- First moving link of a robot arm: it joins a vertical joint to a horizontal one.
- Datum: the lower joint's seam, on its vertical axis.
- Lower joint: a cartridge 138 mm in diameter with a 150 mm brim at its lower end, plugged in from below and reaching 156 mm up. It has eight M6 threads round it at height 27 mm, and two 6 mm pin holes.
- Upper joint: its axis crosses the first at height 193 mm. A flange with a 138 mm spigot enters from the side and reaches 22 mm in from its seam, which is 88 mm from the vertical axis. It has eight radial M6 and two pins, 12.5 mm inside the seam.
- Cables pass from one joint to the other, and their plugs must be reachable by hand.
- Load: up to 840 Nm about either axis.
- Sealed against dust, and smooth outside. 100 per year.

Two large bores at right angles with a hollow corner between them suit a casting. At 100 a year a sand mould with a core is the right scale, in A356, which fills thin walls well.

The corner flows from one 150 mm barrel into the other. The wall is 4.5 mm, set by casting rather than by load: in a tube of 150 over 141 mm, 840 Nm gives about 6 MPa as torsion, and about 12 MPa where it bends the other barrel. At the two seats the bore narrows to 138 mm, which leaves 6 mm for the countersunk radial screws. In the throat the countersinks of the two lowest side screws run on as reliefs, which cut into the lower barrel's wall. They are 14.6 mm wide, so that the 13.4 mm heads just pass, and about 3 mm of wall stays; reliefs of 18.4 mm would leave under 1.5 mm, which a core shifted by 1 mm could nearly open. The seats are machined, with lead-ins for the plugs' O-rings. Two pin holes at each seat, unevenly spaced, allow one position only.

The heel is cut off at 45° and has a 56 mm hatch, through which fingers reach the connector between the joints. The lower motor's own plug is reached through the side bore, before the upper joint goes in. Round it lie an O-ring groove and two M4 threads for a cover. The screw and pin holes lead past the O-rings to the inside, so every screw and pin goes in with thread-locking sealant, which shuts its hole against dust.

CAD program (FreeCAD, mm):

```python
"""Shoulder."""

import FreeCAD as App
import Part
from FreeCAD import Vector

CLEAR = {3: 3.4, 4: 4.5, 5: 5.5, 6: 6.6, 8: 9, 10: 11, 12: 13.5}
SUNK_HEAD = 2.24  # ISO 10642, in diameters
LEAD_IN = 0.5
SUNK = 0.5
SHOULDER_HEIGHT = 245
J1_SEAM = 52
SIDE_SEAM = 88
COLLAR = 3.5

# J1, J2
mouth, spigot, flange_row, radial, count = 6.5, 22, 12.5, 6, 8
joint_d, plug, row = 150, 138, 27

crown, hatch, lugs, screw = 26, 56, 42, 4
neck, at, throat, full, wall, seam = 150, SHOULDER_HEIGHT - J1_SEAM, 9.5, 2, 4.5, SIDE_SEAM
THROAT_RELIEF = (0.6, 25)  # a port's countersinks run on so far, as a cone and then straight; a longer cone would thin the throat's wall
HATCH_RIM = 7
SEAT_PAST_ROW = 10
GROOVE_DEPTH = 1.2

# Where the corner starts on the barrel and ends on the branch.
z0, x1 = at - neck / 2 - throat, joint_d / 2 + throat


def placed(shape, place):
    return shape.transformed(place.toMatrix())


def turned(*points):
    corners = [Vector(x, 0, z) for x, z in points]
    face = Part.Face(Part.makePolygon(corners + corners[:1]))
    return face.revolve(Vector(0, 0, 0), Vector(0, 0, 1), 360)


def barrel(d, start, end, bore=0):
    solid = Part.makeCylinder(d / 2, end - start, Vector(0, 0, start))
    if bore:
        solid = solid.cut(Part.makeCylinder(bore / 2, end - start + 2, Vector(0, 0, start - 1)))
    return solid


def drill(d, depth):
    """A plain hole from the origin, down z."""
    return barrel(d, -depth, 1)


def countersink(m, depth, above=0.2, clear=1):
    head, r = SUNK_HEAD * m / 2, CLEAR[m] / 2
    return turned((0, above + clear), (head + above, above + clear), (head + above, above), (r, r - head), (r, -depth), (0, -depth))


def row_round(d, count, z, start=None):
    """Places round a barrel that look outward."""
    first = 180 / count if start is None else start
    outward = App.Placement(Vector(d / 2, 0, z), App.Rotation(Vector(0, 1, 0), 90))
    return [App.Placement(Vector(0, 0, 0), App.Rotation(Vector(0, 0, 1), first + 360 * k / count)) * outward
            for k in range(count)]


def bend(wall=0):
    """The corner: the barrel's circle flows into the branch's, tangent to both."""
    r, n = joint_d / 2 - wall, neck / 2 - wall
    weights = [[w * v for v in (1, full, full, 1)] for w in (3, 1, 1, 3)]
    sides = []
    for side in (1, -1):
        net = [[Vector(r * c, r * s, z0), Vector(r * c, r * s, at - n * c), Vector(r * c, n * s, at - n * c), Vector(x1, n * s, at - n * c)]
               for c, s in ((1, 0), (1, 2 * side), (-1, 2 * side), (-1, 0))]
        surface = Part.BSplineSurface()
        surface.buildFromPolesMultsKnots(net, [4, 4], [4, 4], [0, 1], [0, 1], False, False, 3, 3, weights)
        sides.append(surface.toShape())
    edges = [e for face in sides for e in face.Edges]
    ends = [[e for e in edges if abs(e.CenterOfMass.z - z0) < 0.01],
            [e for e in edges if abs(e.CenterOfMass.x - x1) < 0.01]]
    caps = [Part.Face(Part.Wire(end)) for end in ends]
    return Part.makeSolid(Part.makeShell(sides + caps))


def hatch_place(offset=0):
    """The face that the heel cover sits on."""
    share = 1 / (2 + 6 * full)
    heel = Vector(x1 * share - joint_d / 2 * (1 - share), 0, z0 * share + (at + neck / 2) * (1 - share))
    out = Vector(-1, 0, 1).normalize()
    return App.Placement(heel + out * (offset - crown), App.Rotation(Vector(0, 1, 0), -45))


def beyond_hatch(offset=0):
    return placed(Part.makeCylinder(150, 60), hatch_place(offset))


def link_skin(wall=0):
    """Barrel and corner; with a wall, the room inside."""
    return bend(wall).fuse(barrel(joint_d - 2 * wall, mouth, z0)).removeSplitter()


def link_outside():
    return link_skin().cut(beyond_hatch())


def link_room():
    """The cored room, with its openings."""
    room = link_skin(wall).cut(beyond_hatch(-HATCH_RIM))
    room = room.cut(barrel(joint_d + 20, 0, row + SEAT_PAST_ROW, bore=plug))
    room = room.cut(placed(barrel(joint_d + 6, -spigot, 0, bore=plug), port_place))
    return room.fuse(placed(barrel(hatch, -HATCH_RIM - 1, 1), hatch_place())).removeSplitter()


def link_cuts():
    """Lead-ins, screw and pin holes, cover threads and seal groove of one corner."""
    cuts = [Part.makeCone(plug / 2 + 1 + LEAD_IN, plug / 2 - 1, 2 + LEAD_IN, Vector(0, 0, mouth - 1))]
    cuts += [placed(countersink(radial, 7, above=1.5), p) for p in row_round(joint_d - 2 * SUNK, count, row)]
    # Two pins between the screws, unevenly spaced, clock a plug in one position only.
    cuts += [placed(drill(radial, 7), p) for p in row_round(joint_d, count, row, 180)[:3:2]]
    for side in (1, -1):
        lug = hatch_place() * App.Placement(Vector(0, side * lugs, 0), App.Rotation())
        cuts.append(placed(drill(screw, HATCH_RIM + 1), lug))
    # The O-ring's groove round the hatch
    cuts.append(placed(barrel(hatch + 9, -GROOVE_DEPTH, 1, bore=hatch + 4.6), hatch_place()))
    return cuts


def port_cuts():
    cuts = [Part.makeCone(plug / 2 - 1, plug / 2 + 1 + LEAD_IN, 2 + LEAD_IN, Vector(0, 0, -COLLAR - 1 - LEAD_IN))]
    cuts += [placed(countersink(radial, 7, *THROAT_RELIEF), p) for p in row_round(joint_d - 2 * SUNK, count, -flange_row)]
    cuts += [placed(drill(radial, 9), p) for p in row_round(joint_d + 4, count, -flange_row, 0)[:3:2]]
    return [placed(c, port_place) for c in cuts]


# z out along the branch, x up
port_place = App.Placement(Vector(seam, 0, at), App.Rotation(Vector(1, 0, 1), 180))

part = link_outside().cut(link_room())
for tool in link_cuts() + port_cuts():
    part = part.cut(tool)

result = part.removeSplitter()
Part.show(result)
```
